- Joins a tilting camera cradle to a quadcopter's flat belly.
- Datum: the tilt axis, which runs across the craft; y points to the tail, z up.
- Belly: z = 8.5, with pilots for two 2 mm screws at x ±23, y = −4. A 4 mm peg at y = −11.5 stands 4 mm down from it.
- Cradle: a hub 4 mm wide and 7.6 mm across, with a 3.2 mm hole, turns on an M3 screw with 7 mm washers and is held by friction.
- Its tongue has two flats, 5.5 mm from the axis, that must meet a surface at level and at 45° down.
- Loads: a 100 g camera in 15 g landings; a 20 N forward push 48.5 mm below the axis.
- Outdoors, dry. 50,000 a year.

The part is a fork under a plate, and at this volume one ABS moulding makes it, with two side pins for the screw's holes.

The plate is 3 mm thick, which puts its underside 5.5 mm above the axis, where both of the cradle's flats land. The end stops therefore need no extra features. At 54 × 24 mm it gives the screws a lever against the belly: the 20 N push makes 20 × 57 = 1.1 N m, and over 12 mm to the front edge that is about 50 N a screw. A 4.1 mm hole on the peg sets its position.

The fork's cheeks are 2.5 mm thick and 4 mm apart, thin enough for the screw to squeeze them onto the hub. At the stop the push becomes about 180 N on the pivot. Each cheek carries 90 N through 16 mm² beside its hole, under 6 MPa. The cheeks widen toward the plate.

The model, in FreeCAD:

```python
"""Camera hanger. The tilt axis is the x axis."""

import math
import FreeCAD as App
import Part
from FreeCAD import Vector

BELLY = 100
DRAFT = 0.6  # degrees, on the cheeks' faces; the holes are straight
CLEAR = 2.3
TILT_Y = 4
TILT_Z = 91.5
TILT_R = 4.8
TILT_HOLE = 3.2
TONGUE = 4
FORK = 2.5
HANGER, HANGER_SCREWS, HANGER_PEG = (54, 24, 3), 46, (-7.5, 4)


def slope(degrees):
    return math.tan(math.radians(degrees))


under = BELLY - HANGER[2] - TILT_Z

# cheek outline, across the tilt axis
arc = Part.Arc(Vector(0, -TILT_R, 0), Vector(0, 0, -TILT_R), Vector(0, TILT_R, 0)).toShape()
sides = Part.makePolygon([
    Vector(0, TILT_R, 0),
    Vector(0, TILT_R + 1.5, under),
    Vector(0, -TILT_R - 1.5, under),
    Vector(0, -TILT_R, 0),
])
cheek = Part.Face(Part.Wire([arc] + sides.Edges)).extrude(Vector(2 * FORK, 0, 0))
cheek.translate(Vector(-FORK, 0, 0))
cheek = cheek.cut(Part.makeCylinder(TILT_HOLE / 2, 4 * FORK, Vector(-2 * FORK, 0, 0), Vector(1, 0, 0)))

# drafted wedge, FORK thick at the tilt axis and longer than the cheek at both ends
low, high = -TILT_R - 1, under + 1
low_x = FORK / 2 + low * slope(DRAFT)
high_x = FORK / 2 + high * slope(DRAFT)
wedge = Part.Face(Part.makePolygon([
    Vector(-low_x, -HANGER[1] / 2, low),
    Vector(low_x, -HANGER[1] / 2, low),
    Vector(high_x, -HANGER[1] / 2, high),
    Vector(-high_x, -HANGER[1] / 2, high),
    Vector(-low_x, -HANGER[1] / 2, low),
])).extrude(Vector(0, HANGER[1], 0))
cheek = cheek.common(wedge)

# plate
hanger = Part.makeBox(*HANGER, Vector(-HANGER[0] / 2, -TILT_Y - HANGER[1] / 2, under))
corners = [e for e in hanger.Edges if abs(e.Length - HANGER[2]) < 1e-6]
hanger = hanger.makeFillet(6, corners)
for x, y, radius in (
    (-HANGER_SCREWS / 2, 0, CLEAR / 2),
    (HANGER_SCREWS / 2, 0, CLEAR / 2),
    (0, HANGER_PEG[0], HANGER_PEG[1] / 2 + 0.05),
):
    hanger = hanger.cut(Part.makeCylinder(radius, HANGER[2] + 2, Vector(x, y - TILT_Y, under - 1)))

hanger = hanger.multiFuse([
    cheek.translated(Vector(s * (TONGUE + FORK) / 2, 0, 0)) for s in (1, -1)
]).removeSplitter()

result = hanger
Part.show(result)
```
